A diffraction screen looks into a growth chamber through one radial port. The chamber's shell is a cylinder of 240 mm outside radius with a 5 mm wall and a 101.8 mm opening, and the port's sealing face stands 270 mm from the chamber's axis. The face is CF100 to ISO 3669, with 16 bolts on a 130.3 mm circle. The screen and its shutter are 40 mm thick and come with M8 × 50 bolts put in from outside. The joint must hold 5e-11 mbar, allow a helium leak test and survive bakes at 200 °C. Twelve ports are built each year.

Flange and tube are turned from one piece of 304L, so the only joint is the weld to the shell. The flange is 20 mm thick, which leaves as little as 10 mm between its back and the shell. Nuts would be hard to reach there, so the 16 holes are tapped M8, and the bolts have 10 mm of thread.

The tube is 101.6 mm outside with a 2 mm wall. It ends square, 42 mm behind the face and 228 mm from the chamber's axis. At the sides of the opening the shell's inner surface is at 229 mm, so a plain cut reaches inside all round and can be welded there.

A groove 2.5 mm wide and 0.4 mm deep leads helium to the gasket. The knife's tip lies 0.65 mm below the face, so the groove doesn't touch it.

CAD program (CadQuery, mm):

```python
"""Port stub CF100. The origin is the middle of the sealing face, and +z points toward the chamber's axis."""

from math import radians, tan
import cadquery as cq

# CF 100
outside, thick, bolts, thread, circle = 152, 20, 16, 8, 130.3
recess, tip, tube, wall = 120.6, 115.3, 101.6, 2
KNIFE_TIP, KNIFE_FLOOR, KNIFE_SLOPE, KNIFE_BACK = 0.65, 1.2, 20, 0.2
KNIFE_ROOT = 0.5  # the radius at the foot of the recess's wall
EDGE = 0.5
LEAK_GROOVE = (2.5, 0.4)
SOCKET = 6
STUB = 36  # from SOCKET behind the face to the tube's end

flange = cq.Workplane("XY").circle(outside / 2).extrude(thick).faces("|Z").edges().chamfer(EDGE)

# The recess of a CF face, from its floor over the knife's tip to its wall
knife_recess = (
    cq.Workplane("XZ")
    .polyline([
        (0, 0),
        (0, KNIFE_FLOOR),
        (tip / 2 - KNIFE_BACK, KNIFE_FLOOR),
        (tip / 2, KNIFE_TIP),
        (recess / 2, KNIFE_TIP + (recess - tip) / 2 * tan(radians(KNIFE_SLOPE))),
        (recess / 2, 0),
    ])
    .close()
    .revolve(360, (0, 0, 0), (0, 1, 0))
    .edges(">Z")
    .fillet(KNIFE_ROOT)
)

# Bolt holes on a pitch circle, which straddle the x axis
bolt_holes = (
    cq.Workplane("XY")
    .polarArray(circle / 2, 180 / bolts, 360, bolts)
    .circle(thread / 2)
    .extrude(thick)
)

# Leads helium to the gasket in a leak test
leak_groove = cq.Workplane("XY").rect(outside + 2, LEAK_GROOVE[0]).extrude(LEAK_GROOVE[1])

stub = cq.Workplane("XY", origin=(0, 0, thick)).circle(tube / 2).extrude(SOCKET + STUB - thick)
bore = cq.Workplane("XY").circle(tube / 2 - wall).extrude(SOCKET + STUB)

result = flange.cut(knife_recess).cut(bolt_holes).cut(leak_groove).union(stub).cut(bore)
```
